- Idler that keeps an endless diamond wire tight on a stone saw.
- Datum: its axis and its middle plane, in which the wire runs at radius 115 mm.
- Wire: 9 mm over the beads. It lies in a bonded rubber liner, 18 mm wide, which needs 11 mm below the wire's middle.
- Two sealed ball bearings, 25 × 52 × 15, with their outer faces 40 mm apart.
- A loose disc of 51.2 mm diameter stands 1 to 4 mm outside each bearing. It must stay near centre until the axle is in, and slurry must not pass it freely.
- A third loose disc, 43.2 mm in diameter and 8 mm wide, stands midway between the bearings. It too must stay near centre until the axle is in.
- Frame faces 50 mm apart on either side.
- Radial load up to 3.1 kN at 2,080 rpm; slurry and water.
- 30 per year.

The part is round and must run true at 2,080 rpm, so it is turned from 6061-T6.

The liner's groove is 18 mm wide with its floor at radius 104. The rim is 34 mm wide, which leaves 8 mm flanges beside the rubber. They reach radius 120, half a millimetre over the beads.

The hub holds both bearings against a 10 mm shoulder with a 44 mm bore, which leaves the middle disc 0.4 mm of gap all round. Each seat runs 3 mm past its bearing. That lip surrounds the outer disc with 0.4 mm of gap, keeps slurry from passing freely and holds the disc on centre before the axle goes in. Fine slurry still gets through the gap, and the bearing's own seal has to stop it. Over the lips the hub is 46 mm wide and clears the frame by 2 mm a side.

Between hub and rim the metal does little, so an annular pocket is milled from each side and leaves a 10 mm web.

CAD program (OpenSCAD, mm):

```openscad
// Tension pulley.

$fn = 240;

eps = 0.01;

N7 = -0.03;
LEAD = 0.8;  // lead-in chamfers
UPPER_R = 115;
HUB_W = 40;
RIM_W = 34;
LINER_W = 18;
LINER_T = 11;
HUB_LIP = 3;  // holds an idler's spacers on centre until its axle is in
WEB_T = 10;
RIM_DEPTH = 27;
RIM_CHAMFER = 1.5;
ISLAND = 84;  // diameter left standing around the hub

seat_r = 26 + N7 / 2;
hub_top = HUB_W / 2 + HUB_LIP;

// Upper half of the hub's section, as (radius, level), from the bore outwards
IDLER_HUB = [
    [22, HUB_W / 2 - 15],
    [seat_r, HUB_W / 2 - 15],
    [seat_r, hub_top - LEAD],
    [seat_r + LEAD, hub_top],
    [36, hub_top],
    [39, RIM_W / 2]
];

module pulley_profile(pitch_r, hub) {
    floor_r = pitch_r - LINER_T;
    rim = pitch_r + 5;
    side = concat(hub, [
        [rim - RIM_CHAMFER, RIM_W / 2],
        [rim, RIM_W / 2 - RIM_CHAMFER],
        [rim, LINER_W / 2],
        [floor_r, LINER_W / 2]
    ]);
    polygon(concat(
        [for (p = side) [p[0], -p[1]]],
        [for (i = [len(side) - 1 : -1 : 0]) side[i]]
    ));
}

// Recesses that leave the web between hub and rim
module pulley_cuts(pitch_r) {
    for (s = [0, 1])
        mirror([0, s])
            translate([ISLAND / 2, WEB_T / 2])
                square([pitch_r - RIM_DEPTH - ISLAND / 2, (RIM_W - WEB_T) / 2 + eps]);
}

rotate_extrude()
    difference() {
        pulley_profile(UPPER_R, IDLER_HUB);
        pulley_cuts(UPPER_R);
    }
```
